In a small servo this pinion drives the output gear, which has 41 teeth of module 0.4, shifted -0.25, a 4.0 mm face and its axis 10.8 mm away. It turns on a fixed steel pin of 1.99 mm diameter, greased, at about 200 rpm. A hardened wheel, 2.2 mm thick, is mounted on its upper end, 0.6 mm above the output gear's teeth, and brings the torque; its hole has 13 lobes, 5.28 mm across. Below it another pinion turns on the same pin, and ends level with the underside of the output gear's teeth; from that end, on which this pinion stands, to the bush above there are 7.05 mm. When the output is jammed, the mesh carries 293 N along the teeth's path. The yearly number is 20,000.

At 10.8 mm centres the output gear's 41 teeth leave 13 for the pinion. So few teeth would be undercut without a shift of about 0.24; I give them 0.25. A load of 293 N over a 4.0 mm face makes about 610 MPa at the root, so it is 16MnCr5, case-hardened and ground.

It is turned from bar and hobbed along its whole 6.8 mm, because a hob needs room to run out and a shoulder would stop it. The upper 2.2 mm are turned to only 5.3 mm across. These shortened teeth fit the wheel's lobes with 0.02 mm of grip, and the full teeth behind them form the shoulder it seats on.

The bore is reamed to 2.03, which leaves 0.04 of play on the pin and 1.2 mm of steel under the tooth roots. Chamfers of 0.1 mm at the free end, and a longer one on the stub, take off the sharp edges and start the press.

CAD program (CadQuery, mm):

```python
"""Third pinion, drawn upside down: z = 0 is its upper end, where the wheel sits."""

import math
import cadquery as cq


class Gear:
    def __init__(self, module, teeth, shift, backlash):
        self.module = module
        self.teeth = teeth
        self.shift = shift
        self.backlash = backlash


PINION_3 = Gear(0.4, 13, 0.25, 0.04)
PRESSURE_ANGLE, TIP_STOCK = 20, 0.02
STUB_3 = 5.3
TOOTH_CHAMFER = 0.1


def tip_d(gear):
    return gear.module * (gear.teeth + 2 + 2 * gear.shift)


def root_d(gear):
    return gear.module * (gear.teeth - 2.5 + 2 * gear.shift)


GEAR_GAP = 0.6
GEAR_1_Z, WHEEL_1_T, WHEEL_2_T, WHEEL_3_T, OUTPUT_WHEEL_T = 25.1, 1.0, 1.5, 2.2, 4.0
WHEEL_2_Z = GEAR_1_Z + WHEEL_1_T + GEAR_GAP
OUTPUT_Z = PINION_3_Z = WHEEL_2_Z + WHEEL_2_T + GEAR_GAP
WHEEL_3_Z = OUTPUT_Z + OUTPUT_WHEEL_T + GEAR_GAP
STACK_TOP_Z = WHEEL_3_Z + WHEEL_3_T
PINION_3_L = STACK_TOP_Z - PINION_3_Z
PIN_BORE = 2.03


def polar(radius, degrees):
    return radius * math.cos(math.radians(degrees)), radius * math.sin(math.radians(degrees))


def turned(profile):
    """A solid of revolution about z from (radius, z) corners."""
    return cq.Workplane("XZ").polyline(profile).close().revolve(360, (0, 0, 0), (0, 1, 0))


def half_tooth(gear, radius):
    """Half the angle that a tooth spans at this radius, in degrees."""
    involute = lambda a: math.tan(a) - a
    pitch_r, alpha = gear.module * gear.teeth / 2, math.radians(PRESSURE_ANGLE)
    thickness = gear.module * (math.pi / 2 + 2 * gear.shift * math.tan(alpha)) - gear.backlash
    base_r = pitch_r * math.cos(alpha)
    return math.degrees(thickness / (2 * pitch_r) + involute(alpha) - involute(math.acos(min(base_r / radius, 1))))


def toothed(gear, outside=None):
    """The outline of a spur gear, with a tooth on +x."""
    root_r, tip_r, pitch = root_d(gear) / 2, (outside or tip_d(gear)) / 2, 360 / gear.teeth
    start_r = max(root_r, gear.module * gear.teeth / 2 * math.cos(math.radians(PRESSURE_ANGLE)))
    middle_r = (start_r + tip_r) / 2
    foot, waist, land = [half_tooth(gear, r) for r in (start_r, middle_r, tip_r)]
    outline = cq.Workplane("XY").moveTo(*polar(root_r, -foot))
    for k in range(gear.teeth):
        middle = k * pitch
        if start_r > root_r:
            outline = outline.lineTo(*polar(start_r, middle - foot))
        outline = (
            outline
            .threePointArc(polar(middle_r, middle - waist), polar(tip_r, middle - land))
            .threePointArc(polar(tip_r, middle), polar(tip_r, middle + land))
            .threePointArc(polar(middle_r, middle + waist), polar(start_r, middle + foot))
        )
        if start_r > root_r:
            outline = outline.lineTo(*polar(root_r, middle + foot))
        outline = outline.threePointArc(polar(root_r, middle + pitch / 2), polar(root_r, middle + pitch - foot))
    return outline.close()


def pinion_profile(gear, length, bore, stub_d=None, stub_l=0):
    """A pinion as turned, its stub at z = 0."""
    r, c = tip_d(gear) / 2, TOOTH_CHAMFER
    foot = [(stub_d / 2 - c, 0), (stub_d / 2, 2 * c), (stub_d / 2, stub_l), (r, stub_l)] if stub_d else [(r, 0)]
    return [(bore / 2, 0), *foot, (r, length - c), (r - c, length), (bore / 2, length)]


gear = PINION_3
length = PINION_3_L
bore = PIN_BORE
stub_d = STUB_3
stub_l = WHEEL_3_T

result = (
    toothed(gear, outside=tip_d(gear) + TIP_STOCK)
    .extrude(length)
    .intersect(turned(pinion_profile(gear, length, bore, stub_d, stub_l)))
)
```
